This is one blade of a two-bladed drone rotor that turns counter-clockwise seen from above. Each blade swings freely on its own screw so that it can fold, and spinning holds it straight.

- Pivot: 5 mm from the rotor's axis, on a post 4.4 mm across, which stands 1.8 mm above the rotor's top; the partner's pivot is 10 mm away.
- Screw: shoulder 2.5 mm thick and 2.0 mm long, head 4.3 mm wide and 0.9 mm high. The blade must turn freely under it.
- Lift: 0.45 N a blade at 9,000 rpm, for 4.5 mN m.
- Hovering is near 6,000 rpm, and must take little power.
- Tips within 72 mm of the rotor's axis.
- It will hit walls and furniture and should bend before it breaks or cuts.
- 200,000 a year, all closely alike in weight.

Slow, wide blades hover on least power, so I use most of the radius: the tip lies 62.5 mm from the pivot, 67.5 mm from the axis. The chord grows to 16 mm near mid-span and shrinks to 5.6 mm at the tip. The angle falls from 24° to 8.5°, which keeps the pitch near 65 mm over the working part.

Unfilled PA6 bends in a crash and flows into thin edges. The section has a round nose, 5% camber and a trailing edge of 0.4 mm. Thickness falls from 1.9 mm at the root to 0.8 mm at the tip.

The blade weighs about 0.8 g, centred 32 mm from the axis. At 942 rad/s it pulls with 23 N. The hub, 6.3 mm across, leaves about 8.6 mm² beside the bore, so the stress is under 3 MPa. The bore is 2.6 mm. A recess takes the screw's head and leaves 1.9 mm under it, so the 2.0 mm shoulder gives 0.1 mm of play.

The model, in FreeCAD:

```python
"""Blade B. The origin lies on the pivot, 5 mm from the rotor's axis, at the hub's underside; x runs out to the tip."""

import math
import FreeCAD as App
import Part
from FreeCAD import Vector

MOTOR_THREAD = 1.6
BLADE = [(1.5, -2.3, 2.3, 2, 1.9, 0), (4.5, -3.5, 3.7, 11, 1.8, 0.15), (8.5, -5, 5.4, 21, 1.5, 0.55), (14, -6.3, 7.6, 24, 1.25, 0.9), (21, -6.7, 9, 21, 1.1, 1), (30, -6.5, 9.5, 16.5, 1, 1.05),
         (40, -6, 8.9, 13, 0.95, 1.1), (48, -5.2, 7.7, 11, 0.9, 1.15), (56, -4.1, 5.6, 9.5, 0.85, 1.25), (62.5, -2.8, 2.8, 8.5, 0.8, 1.3)]
CAMBER, HUB_ROUND = 0.05, 0.5
EDGE_T = 0.4  # the thinnest trailing edge that nylon fills
BLADE_HUB_D = 6.3
BLADE_HUB_H = 2.8
BLADE_SCREW = dict(head=4.3, head_h=0.9, shoulder=2.5, shoulder_h=2, thread=MOTOR_THREAD, thread_l=2.8)
END_PLAY, PIVOT_PLAY = 0.1, 0.1  # the end play lets a blade droop 1.4 degrees, which is 1.5 mm at its tip


def aerofoil(x, lead, trail, pitch, thickness, lift, share):
    """The point of a blade section's mean line at that share of its chord, and half its depth there: a round nose, and a thin trailing edge."""
    chord, slope = trail - lead, math.tan(math.radians(pitch))
    z = BLADE_HUB_H / 2 + lift + chord * ((0.5 - share) * slope + CAMBER * min(x / 14, 1) * 4 * share * (1 - share))
    within = min(max(share, 0), 1)
    depth = math.sqrt(within) * (EDGE_T + (2.6 * thickness - 1.5 * EDGE_T) * (1 - within))  # deepest near a third of the chord
    return Vector(x, lead + share * chord, z), Vector(0, 0, depth * math.hypot(1, slope) / 2)


def plain_blade():
    """Turns clockwise from above."""
    def section(row):
        steps = [k / 5 for k in range(-5, 6)]  # from the trailing edge along the face, round the nose and along the back
        spots = [middle + half * math.copysign(1, step) for step in steps for middle, half in [aerofoil(*row, step ** 2)]]
        curve = Part.BSplineCurve()
        curve.interpolate(Points=spots, Parameters=steps)
        return Part.Wire([curve.toShape(), Part.LineSegment(spots[-1], spots[0]).toShape()])

    hub = Part.makeCylinder(BLADE_HUB_D / 2, BLADE_HUB_H)
    hub = hub.makeFillet(HUB_ROUND, [e for e in hub.Edges if e.CenterOfMass.z > BLADE_HUB_H - 0.01])
    wing = Part.makeLoft([section(row) for row in BLADE], True, False, False, 8)
    blade = hub.fuse(wing).removeSplitter()
    bore = Part.makeCylinder((BLADE_SCREW["shoulder"] + PIVOT_PLAY) / 2, BLADE_HUB_H + 2, Vector(0, 0, -1))
    counterbore = Part.makeCylinder((BLADE_SCREW["head"] + 0.3) / 2, BLADE_HUB_H, Vector(0, 0, BLADE_SCREW["shoulder_h"] - END_PLAY))
    return blade.cut(bore.fuse(counterbore))


result = plain_blade().mirror(Vector(0, 0, 0), Vector(0, 1, 0))
Part.show(result)
```
